On our rover's mast a printed nylon corner piece is screwed to a slotted aluminium upright. Nylon creeps, so the screw would work loose if it clamped the plastic. Design the insert that carries the clamping force instead.

The nylon wall is 5 mm thick with a 14 mm hole. Behind it is the upright's flat face, with an 8.2 mm slot running straight under the hole. An M6 button-head screw, its head 10.5 mm across, passes through into a nut in the slot and is tightened to about 4 kN. The insert must also keep the nylon from lifting off the upright. Outdoor use, with four needed a year.

The force has to go from the screw head to the upright without passing through nylon. A flanged sleeve, turned from 6061 bar, does this. Its 5 mm shank matches the wall, so its end stands on the upright.

The slot sets the diameter. A slim sleeve would sink into the 8.2 mm opening; at 13.8 mm the shank bridges it and still slips into the 14 mm hole. Allowing for the 0.3 mm chamfer, about 36 mm² rests on the two edges of the slot, so 4,000 / 36 = 110 MPa, which aluminium bears.

The collar is 18 mm across and 1.5 mm thick. It overlaps the nylon by 2 mm all round and keeps it in place. The bore is 6.6 mm, for a free M6.

The part in build123d (millimetres):

```python
"""Gusset sleeve."""

from build123d import *

CLEAR = {3: 3.4, 4: 4.5, 5: 5.5, 6: 6.6, 8: 9, 10: 10.5}
Z = Vector(0, 0, 1)
GUSSET_T = 5
LIMITER_D, LIMITER_COLLAR = {5: 12, 6: 14, 8: 14}, 1.5  # a compression sleeve's hole, wide enough to bridge the slot, and its collar's thickness


def section(corners):
    """Half the section of a round piece."""
    with BuildSketch() as half:
        Polygon(*[(d / 2, z) for d, z, *_ in corners], align=None)
        for d, z, *edge in corners:
            if edge:
                corner = half.vertices().sort_by_distance((d / 2, z, 0))[0]
                chamfer(corner, edge[0]) if edge[0] > 0 else fillet(corner, -edge[0])
    return Plane.XZ * half.sketch


def place(at, z_dir=Z, x_dir=None):
    return Location(Plane(origin=tuple(at), z_dir=tuple(z_dir), x_dir=None if x_dir is None else tuple(x_dir)))


def bores(holes):
    """What drills, reamers and taps take out."""
    tools = []
    for hole in holes:
        d, depth, sink = hole.get("ream", hole["d"]), hole["depth"], hole.get("countersink")
        corners = [(0, 0), (sink, 0), (d, (sink - d) / 2)] if sink else [(0, 0), (hole.get("tap", d), 0)]
        if hole.get("through"):
            corners += [(hole["tap"], depth), (0, depth)]
        else:
            corners += [(hole["tap"], hole["tap_depth"]), (d, hole["tap_depth"])] if "tap" in hole else []
            corners += [(d, depth), (0, depth + (0 if "angle" in hole else 0.3 * d))]
        tools.append(place(hole["at"], hole["along"]) * Solid.revolve(section(corners).face(), 360, Axis.Z))
    return tools


def limiter(d, length):
    """The section of a flanged compression sleeve."""
    outside = LIMITER_D[d] - 0.2
    return [(CLEAR[d], -length), (outside, -length, 0.3), (outside, 0), (LIMITER_D[d] + 4, 0), (LIMITER_D[d] + 4, LIMITER_COLLAR), (CLEAR[d], LIMITER_COLLAR)]


GUSSET_SLEEVE = limiter(6, GUSSET_T)
corners = GUSSET_SLEEVE
holes = ()

with BuildPart() as piece:
    revolve(section(corners), Axis.Z)
    if holes:
        add(bores(holes), mode=Mode.SUBTRACT)

result = piece.part
```
